A drone's nose pod needs a removable top over its radios. Datum is the middle of the cover's rear edge, level with the hull's rim. The rim lies 130 mm each side up to 246 mm forward, then 128 at 406, 120 at 526, 104 at 646, 80 at 746 and 52 at 816 mm, where a nose cap 44 mm high takes over. The fairing behind is 148 mm high. Lugs with M4 threads stand inside each rim at 56, 346 and 596 mm, 9 mm up. A satellite terminal, 240 × 160 mm and centred at 521 mm, reaches 83 mm above the rim and must see the sky through the cover. Its corners are rounded to 24 mm and its top edge to 16 mm. Ahead of it a battery, 80 mm long, 132 mm wide and centred at 714 mm, reaches 46 mm above the rim; its fore-and-aft edges are rounded to 22 mm. A navigation antenna with an 8 mm stem sits on top at 250 mm, and a cooling fan below, 258 mm forward and 86 mm to the left, needs an air opening. Expect 1 kPa of suction, strong sun and 20 covers a year.

The terminal rules out metal and carbon, and the sun asks for a plastic that weathers well. ASA sheet, thermoformed over a single tool, suits 20 a year. The wall is 2 mm.

The sides lean in by 3° so that the shell leaves its tool. The crown follows the neighbours, from 148 mm at the rear to 44 mm at the nose, with a high point of 161 mm between them. It clears the terminal, most closely at the terminal's front corners. The battery comes closer: its front corners clear the wall by about 2 mm.

Suction of 1 kPa on about 0.19 m² lifts with 190 N, or 32 N for each of the six screws. Their holes are 5 mm for M4, which leaves room for forming tolerance. A router cuts the 10 mm antenna hole and two slots, 66 × 11 mm seen from above and about 24 mm wide along the steep skin, 107 mm each side of the middle. The left one serves the fan, and the right one matches it.

The model, in build123d:

```python
"""Dome cover. x is forward, y to the left and z up from the hull's rim; the middle of the rear edge lies at x = 354.2."""

import math
from bisect import bisect
from functools import cache
from itertools import accumulate
from build123d import *

POD_WALL = 2
PARTING = 0.08
SEAM = 0.2  # between shells that butt
DRAFT = math.tan(math.radians(3))  # of the pod's sides at the rim
BULKHEAD_X = 354
NOSE_X = 1170
POD = ((-60, 116, 94, 3.6, 130, 2.4), (20, 124, 102, 3.6, 136, 2.4), (160, 130, 113, 3.5, 144, 2.4), (354, 130, 120, 3.2, 148, 2.4), (460, 130, 121, 3.2, 151, 2.4),
       (600, 130, 122, 3.2, 160, 2.4), (760, 128, 122, 3.2, 161, 2.4), (880, 120, 121, 3, 148, 2.4), (1000, 104, 112, 2.8, 116, 2.3), (1100, 80, 87, 2.6, 76, 2.2),
       (1170, 52, 55, 2.3, 44, 2.1), (1200, 31, 32, 2, 26, 2), (1214, 10, 10, 2, 9, 2))
HULL = tuple((x, half, -keel, n) for x, half, keel, n, _, _ in POD)
DOME = tuple((x, half, crown, n) for x, half, _, _, crown, n in POD)
LUG_X, DECK_LUG_X, LUG_SCREW_Z = (410, 700, 950), (30, 160, 310), 9  # screws of this cover, those of the pod's rear cover (not cut here), and their height above the rim
VENT = (606, 107, 66, 11, 5)
GPS_X = 604
PX = (1, 0, 0)
NX = (-1, 0, 0)
PZ = (0, 0, 1)
SIDES = (1, -1)


def at(point, up=PZ, along=None):
    """A place at point with its z axis along up."""
    along = along or (PZ if abs(Vector(up).normalized().X) > 0.9 else PX)
    up, along = Vector(up).normalized(), Vector(along)
    return Location(Plane(Vector(point), x_dir=along - up * along.dot(up), z_dir=up))


def sided(place, side):
    """A left-hand place, or its twin on the right."""
    plane = Plane(place)
    return Location(Plane(*(Vector(v.X, side * v.Y, v.Z) for v in (plane.origin, plane.x_dir, plane.z_dir))))


def lines(points):
    return [Edge.make_line(a, b) for a, b in zip(points, points[1:])]


def curve(points):
    return Edge.make_spline([Vector(p) for p in points], parameters=list(range(len(points))))


def steps(a, b, pitch):
    count = max(3, round(abs(b - a) / pitch))
    return [a + (b - a) * k / count for k in range(count + 1)]


def row_at(rows, x):
    """The row at x, on curves that pass through the given rows without overshoot and run on straight past their ends."""
    k = min(max(bisect([r[0] for r in rows], x) - 1, 0), len(rows) - 2)
    h, out = rows[k + 1][0] - rows[k][0], []
    t = (x - rows[k][0]) / h
    for i in range(1, len(rows[0])):
        rates = [(b[i] - a[i]) / (b[0] - a[0]) for a, b in zip(rows, rows[1:])]
        slopes = [rates[0], *(2 * p * q / (p + q) if p * q > 0 else 0 for p, q in zip(rates, rates[1:])), rates[-1]]
        a, b, p, q = rows[k][i], rows[k + 1][i], slopes[k], slopes[k + 1]
        out.append((1 + 2 * t) * (1 - t) ** 2 * a + t * (1 - t) ** 2 * h * p + t * t * (3 - 2 * t) * b + t * t * (t - 1) * h * q if 0 <= t <= 1 else a + t * (b - a))
    return out


@cache
def hoop(rows, x, inset=0):
    """Half a section of the pod as (y, z) points from left to right, inset square to the surface."""
    half, high, power = row_at(rows, x)
    fine = [(math.cos(t) / r * (half - DRAFT * abs(z)), z) for t in steps(0, math.pi, math.pi / 720)
            for r in [(abs(math.cos(t)) ** power + abs(math.sin(t)) ** power) ** (1 / power)] for z in [high * math.sin(t) / r]]
    run, points, normals = [0, *accumulate(math.dist(a, b) for a, b in zip(fine, fine[1:]))], [], []
    for s in steps(0, run[-1], run[-1] / 24):
        k = min(bisect(run, s) - 1, len(fine) - 2)
        (y0, z0), (y1, z1), t = fine[k], fine[k + 1], (s - run[k]) / (run[k + 1] - run[k])
        points.append((y0 + (y1 - y0) * t, z0 + (z1 - z0) * t))
        normals.append(Vector(z1 - z0, y0 - y1).normalized() * math.copysign(1, high))
    if not inset:
        return points
    moved = []
    for (y, z), normal, ahead, behind in zip(points, [Vector(PX), *normals[1:-1], Vector(NX)], hoop(rows, x + 1), hoop(rows, x - 1)):
        depth = inset * math.hypot(1, (Vector(ahead) - Vector(behind)).dot(normal) / 2)
        moved.append((y - depth * normal.X, z - depth * normal.Y))
    return moved


def stations(x0, x1, pitch):
    """Closer toward the ends."""
    return [x0 + (x1 - x0) * (t - math.sin(math.tau * t) / math.tau / 2) for t in steps(0, 1, pitch / (x1 - x0))]


def half_shell(rows, x0, x1, wall, windows=(), pitch=30):
    wires = []
    for x in stations(x0, x1, pitch):
        outer, inner = ([(x, y, math.copysign(max(abs(z), PARTING), rows[0][2])) for y, z in hoop(rows, x, inset)] for inset in (0, wall))
        wires.append(Wire([curve(outer), *lines([outer[-1], inner[-1]]), curve(inner[::-1]), *lines([inner[0], outer[0]])]))
    with BuildPart() as shell:
        add(Solid.make_loft(wires))
        if windows:
            extrude(window_sketch(windows), amount=200, both=True, mode=Mode.SUBTRACT)
    return shell.part


def window_sketch(windows):
    """Routed openings: (x, y, diameter) or (x, y, length, width, corner radius)."""
    with BuildSketch() as sketch:
        for x, y, *size in windows:
            with Locations((x, y)):
                Circle(size[0] / 2) if len(size) == 1 else RectangleRounded(*size)
    return sketch.sketch


def drilled(point, way, d, depth):
    return {"at": list(point), "along": list(way), "d": d, "depth": depth}


def drill_cuts(holes):
    """What drill, tap and reamer take away; a drill's depth is that of its point."""
    cuts = []
    for hole in holes:
        start, way, r = Vector(hole["at"]), Vector(hole["along"]), hole.get("ream", hole["d"]) / 2
        point = r / math.tan(math.radians(59))
        mouth = [(hole["tap"] / 2, 0), (hole["tap"] / 2, hole["tap_depth"]), (r, hole["tap_depth"])] if "tap" in hole else [(r, 0)]
        outline = [(0, 0), *mouth, (r, hole["depth"] - point), (0, hole["depth"]), (0, 0)]
        cuts.append(at(start, way) * Solid.revolve(Face(Wire(lines([(x, 0, z) for x, z in outline]))), 360, Axis.Z))
    return cuts


DOME_WINDOWS = [(GPS_X, 0, 10), *((VENT[0], side * VENT[1], *VENT[2:]) for side in SIDES)]
DOME_START = BULKHEAD_X + SEAM


def lug_place(x):
    """On the left rim of the hull, with z pointing out of the pod and x up."""
    return at((x, row_at(HULL, x)[0], 0), (row_at(HULL, x - 1)[0] - row_at(HULL, x + 1)[0], 2, 0), PZ)


def hole_at(place, d):
    """Through a shell, square to it."""
    return drilled(tuple(place.position + Plane(place).z_dir), tuple(-Plane(place).z_dir), d, 4 + 0.6 * d)


DOME_SCREWS, DECK_SCREWS = ([sided(lug_place(x) * Pos(LUG_SCREW_Z, 0, -DRAFT * (LUG_SCREW_Z - 3.8)), side) for x in row for side in SIDES] for row in (LUG_X, DECK_LUG_X))
DOME_HOLES, DECK_HOLES = ([hole_at(place, 5) for place in places] for places in (DOME_SCREWS, DECK_SCREWS))

with BuildPart() as cover:
    add(half_shell(DOME, DOME_START, NOSE_X, POD_WALL, DOME_WINDOWS))
    add(drill_cuts(DOME_HOLES), mode=Mode.SUBTRACT)

result = cover.part
```
